Two legs carry the spears that lift a 600 kg round bale onto a quad trailer. Heights are from the hinge axis, widths from the trailer's middle.
- The spear's stub is a round bar-like tube, 50 mm across. It points straight back at 255 mm below and 390 mm out, and must be welded in so that it cannot tear off.
- A crossbar, 40 mm square, butts against the inner face at hinge height.
- A brace, 60 mm wide and 40 mm deep, leaning at 45°, meets the leg's centreline 325 mm up and 213 mm out.
- A hinge lug is welded to the front at hinge height, 300 mm out.
- The bale presses on the spear with 2.95 kN, 600 mm behind the leg's rear face, and also pushes it outward.
- Demand is 1,000 a year.

Everything here follows from a long lever: 2.95 kN at 620 mm from the leg's middle is 1.83 kNm. I take 60 × 40 tube with 6 mm walls in S355, which has 10.5 cm³ in that direction and so sees 173 MPa. With the outward push I estimate 240 MPa, to be tested. The whole bale on one spear would reach an estimated 370 MPa and bend the leg, so the load must be centred.

The stub passes right through the 40 mm depth and is welded to both faces, which turns the moment into a pair of forces. That needs a milled bore of 50.5 mm, and the 60 mm face leaves 4.75 mm beside it.

Stub and brace positions set the lean at 17°. The tube is about 643 mm long on its centreline. The toe is sawn square, 36 mm beyond the bore's centre, and the top is mitred at 14°, half the angle to the brace.

The part in CadQuery (millimetres):

```python
"""Leg, lying along x with the middle of its toe at the origin; its inner face is at +y, and z runs along the 40 mm depth.

SPEAR_Z and KNEE_Z are heights from the hinge axis.
"""

from math import cos, radians, tan
import cadquery as cq


def cosd(a): return cos(radians(a))


def tand(a): return tan(radians(a))


LEG_BOX = 60, 40, 6, 9
SPEAR_Z = -255
LEG_TOE = 36
KNEE_Z, LEG_ANGLE, BRACE_ANGLE = 325, 17, 45
KNEE_MITRE = (BRACE_ANGLE - LEG_ANGLE) / 2
LEG = LEG_TOE + (KNEE_Z - SPEAR_Z) / cosd(LEG_ANGLE)
STUB_D = 50
STUB_HOLE = 50.5
STUB_HOLE_X = LEG_TOE + (STUB_HOLE - STUB_D) / 2  # the stub lies on the toe's side of the bore

w, h, wall, r = LEG_BOX
bore = (
    cq.Workplane("YZ")
    .rect(w - 2 * wall, h - 2 * wall)
    .extrude(LEG + w)
    .edges("|X")
    .fillet(r - wall)
)
tube = cq.Workplane("YZ").rect(w, h).extrude(LEG + w).edges("|X").fillet(r).cut(bore)

# the knee's mitre
slant = w * tand(KNEE_MITRE)
mitre = (
    cq.Workplane("XY")
    .polyline([(LEG + slant, -w), (LEG + 2 * w, -w), (LEG + 2 * w, w), (LEG - slant, w)])
    .close()
    .extrude(h, both=True)
)

# the stub's hole, through both walls
stub_hole = (
    cq.Workplane("XY")
    .center(STUB_HOLE_X, 0)
    .circle(STUB_HOLE / 2)
    .extrude(h, both=True)
)

result = tube.cut(mitre).cut(stub_hole)
```
